The base of a picking robot has a round service opening on top, through which fitters mate the harness plugs. Design the lid that closes it. Datum: centre of the opening, on its milled seat.

The opening is 240 mm across. A 2 mm rubber cord lies round it on a 249 mm circle, in a groove 1.5 mm deep. Eight M5 threads follow on a 266 mm circle, the first at 22.5°, and take button-head screws. The milled seat ends at 280 mm; an earth lug's seat begins 150 mm from the centre. Nothing limits the height over the opening.

The lid must hold the cord down all round to IP54 and be bonded to the earthed base. It carries no other load. Sixty are needed a year.

A flat disc does the job, so I laser cut it from 5052-H32 sheet; no tool is needed and nothing is bent. It is 280 mm across, as wide as the seat, and leaves 4.25 mm of metal outside the 5.5 mm screw holes.

Thickness matters between the screws, which are 266 x sin 22.5° = 102 mm apart. There the cord pushes the lid up. At 3.04 mm the sheet is about eight times as stiff as a 1.5 mm one, since stiffness goes with the cube, and the lid still weighs only about 0.5 kg.

The groove is in the base, so the lid stays plain. Its top is painted and its underside left bare, which gives the earth contact on the seat.

The part in build123d (millimetres):

```python
"""Hatch lid."""

from math import cos, radians, sin
from build123d import *

CLEARANCE = {3: 3.4, 4: 4.5, 5: 5.5, 6: 6.6, 8: 9, 12: 13.5}
LID_D = 280
LID_T = 3.04
HATCH_BOLTS = 266


def polar(r, angle):
    return r * cos(radians(angle)), r * sin(radians(angle))


def circle_of(d, count, start=0):
    return [polar(d / 2, start + k * 360 / count) for k in range(count)]


HATCH_SCREWS = circle_of(HATCH_BOLTS, 8, 22.5)

with BuildPart() as lid:
    with BuildSketch():
        Circle(LID_D / 2)
        with Locations(*HATCH_SCREWS):
            Circle(CLEARANCE[5] / 2, mode=Mode.SUBTRACT)
    extrude(amount=LID_T)

result = lid.part
```
